At the front of a rover, this piece closes the hull, houses the camera and ties the two side housings together. Datum: middle of the hull's end face, x across, y up, z outward.

- Hull end 112 x 72 mm: M3 threads at (±48, ±20); 3 mm dowels stand out 5 mm at (±48, 0).
- Side housings meet x = ±56. M3 screws enter at y = ±31, z = 6, through spigots 6.4 mm across and 2 mm long.
- Each wheel's 330 N drop load comes in at one edge, with a pull of 330 N on the lower screw.
- Covers lie on the plane z = 12 beyond |x| = 41.5, over the hull screws' heads.
- Camera, 22 mm square, centred 3.5 mm above the middle, on a front plate 57 x 37 mm at z = 45, whose pilot, 43.6 x 30.6 mm with 4.8 mm corners, enters the box by 3 mm; its M2 screws are at (±24.5, ±14). The camera reaches 25 mm behind the plate.
- Leads pass back into the hull.
- Rain and pellets; 100 a year.

Two jobs meet here: a thick plate for the housings and a hollow box for the camera. One PETG print does both, built up from the hull face. The support under the mouth comes out at the open back.

The plate is 12 mm thick because the side screws enter its edge. An insert hole 4 mm across then has 4 mm of plastic in front and behind, and the 7 mm spigot pocket has 2.5 mm. Toward the plate's top and bottom edges they keep only 3 mm and 1.5 mm. The hull screws' heads lie in holes 6 mm deep, below the covers.

The box is 64 x 44 mm with 3 mm walls. A 5 mm fillet blends it into the plate and still ends at x = 37, clear of the covers. The mouth is 44 x 31 mm. The raised camera reaches 14.5 mm above the middle and passes with 1 mm to spare. The wall round the mouth is 5 mm thick, to hold the M2 inserts.

The model, in CadQuery:

```python
"""Camera box."""

import cadquery as cq

HULL_W, HULL_L, HULL_H = 112, 138, 72
WALL = 3
PLAY = 0.2  # on the diameter, round the dowels
PATTERN_PLAY = 0.3  # a side, round the housings' spigots, which lie far apart and go in at once
SEAM = 0.4
CAP_T = 12
BOX_W = 64
CAMERA_BOX_H = 44
BOX_OUT = 33
BOX_R, BOX_EDGE_R, BOX_ROOT_R = 6, 3, 5
BOX_END = CAP_T + BOX_OUT
MOUTH_W, MOUTH_H, MOUTH_R, MOUTH_WALL = 44, 31, 5, 5
CAP_SCREWS = [(x, y) for x in (-48, 48) for y in (-20, 20)]  # under the leg covers' flanges
CAP_DOWELS = [(-48, 0), (48, 0)]
CAP_SCREW_Z = 6
PLATE_SCREWS = [(x, y) for x in (-24.5, 24.5) for y in (-14, 14)]
SIDE_SCREWS = [(x, y) for x in (-(HULL_L + CAP_T) / 2, (HULL_L + CAP_T) / 2) for y in (5, HULL_H - 5)]
SPIGOT_D = 6.4
SPIGOT_L = 2
M3_CLEAR = 3.4
M3_HEAD_HOLE = 6.2
M2_POCKET, M3_POCKET = (1.5, 6), (2, 7.5)  # radius and depth
DOWEL_D, DOWEL_L = 3, 10


def rounded_block(width, height, radius, length, z=0):
    """A block with rounded upright edges, standing at height z."""
    return cq.Workplane("XY", origin=(0, 0, z)).rect(width, height).extrude(length).edges("|Z").fillet(radius)


CAP_SEATS = [(y - HULL_H / 2, 0) for _, y in SIDE_SCREWS[:2]]

box = (
    cq.Workplane("XY")
    .box(HULL_W, HULL_H, CAP_T, centered=(True, True, False))
    .faces("<Z")
    .edges("|X")
    .chamfer(SEAM)
    .union(rounded_block(BOX_W, CAMERA_BOX_H, BOX_R, BOX_OUT, CAP_T))
)
root = cq.selectors.BoxSelector(
    (-BOX_W / 2 - 1, -CAMERA_BOX_H / 2 - 1, CAP_T - 1),
    (BOX_W / 2 + 1, CAMERA_BOX_H / 2 + 1, CAP_T + 1),
    boundingbox=True,
)
box = box.edges(root).fillet(BOX_ROOT_R)
box = box.faces(">Z").edges().fillet(BOX_EDGE_R)

box = box.cut(rounded_block(BOX_W - 2 * WALL, CAMERA_BOX_H - 2 * WALL, BOX_R - WALL, BOX_END - MOUTH_WALL))
box = box.cut(rounded_block(MOUTH_W, MOUTH_H, MOUTH_R, BOX_END))
box = box.cut(
    cq.Workplane("XY", origin=(0, 0, BOX_END)).pushPoints(PLATE_SCREWS).circle(M2_POCKET[0]).extrude(-MOUTH_WALL)
)
box = (
    box.copyWorkplane(cq.Workplane("XY", origin=(0, 0, CAP_T)))
    .pushPoints(CAP_SCREWS)
    .cboreHole(M3_CLEAR, M3_HEAD_HOLE, CAP_T - CAP_SCREW_Z, CAP_T)
)
box = box.cut(
    cq.Workplane("XY").pushPoints(CAP_DOWELS).circle(DOWEL_D / 2 + PLAY / 2).extrude(DOWEL_L / 2 + 0.5)
)
for way in (-1, 1):
    side = cq.Plane(origin=(way * HULL_W / 2, 0, CAP_T / 2), xDir=(0, 1, 0), normal=(way, 0, 0))
    box = (
        box.copyWorkplane(cq.Workplane(side))
        .pushPoints(CAP_SEATS)
        .cboreHole(2 * M3_POCKET[0], SPIGOT_D + 2 * PATTERN_PLAY, SPIGOT_L, SPIGOT_L + M3_POCKET[1])
    )

result = box
```
